In a car CD player, an arm that carries the feed roller swings 5 degrees on this rod each time a disc is loaded. Along the rod, from the player's middle, the fixed frame's walls lie at 69.5 to 70.7 on both sides. The arm's cheeks lie at -56.2 to -55.0 and at 67.0 to 68.2. All four have punched holes of 3.15 mm. The arm is put in place first and the rod is then slid through from one side. Afterwards neither rod nor arm may wander more than 0.5 mm to either side, since a cam on the arm runs against a stud on the left wall. Springs load each cheek with up to 10 N. There is room out to 88 on both sides, and 100,000 are made a year.

The left cheek stands 14.5 mm inside its wall, so the rod bends there: at most 10 x 14.5 = 145 N mm. A plain 3 mm rod fills the holes with 0.15 mm of play and carries this easily.

The rod must slide through four holes, so it can have no collar between them. I use E-clips in grooves 2.3 mm across and 0.7 mm wide. The grooves are the weakest sections, with about 120 MPa, which free-cutting steel bar stands well.

All four grooves are at the left end. One pair of clips straddles the frame's wall and holds the rod; the other pair straddles the arm's cheek and holds the arm, each with 0.2 mm of play to either side. The right side floats, so the width of frame and arm does not matter to the cam.

The rod is 145.4 mm long and ends 2 mm outside each wall. It is nickel-plated, with 0.3 mm chamfers to find the holes.

The part in OpenSCAD (millimetres):

```openscad
// Hinge rod.

$fn = 96;
eps = 0.01;

T = 1.21;
DISC_X = 6;
SHAFT_D = 3;
SHAFT_GROOVE = [2.3, 0.7];
SHAFT_POINT = 0.3;
DISC_D = 120;
WALL_X = 69.5;
CHEEK = DISC_D / 2 + 1;
GEAR_X = DISC_X - CHEEK - T;
ROD_END = WALL_X + T + 2;
ROD_GROOVES = [
    for (x = [-WALL_X - T, GEAR_X], side = [-0.1 - SHAFT_GROOVE[1], T + 0.1])
        x + side
];

// A groove of [diameter, width] round a shaft along z.
module ring_groove(size, z) {
    translate([0, 0, z])
        difference() {
            cylinder(r = SHAFT_D, h = size[1]);
            translate([0, 0, -eps])
                cylinder(d = size[0], h = size[1] + 2 * eps);
        }
}

module shaft() {
    hull() {
        cylinder(d = SHAFT_D, h = 2 * (ROD_END - SHAFT_POINT), center = true);
        cylinder(d = SHAFT_D - 2 * SHAFT_POINT, h = 2 * ROD_END, center = true);
    }
}

difference() {
    shaft();
    for (z = ROD_GROOVES)
        ring_groove(SHAFT_GROOVE, z);
}
```
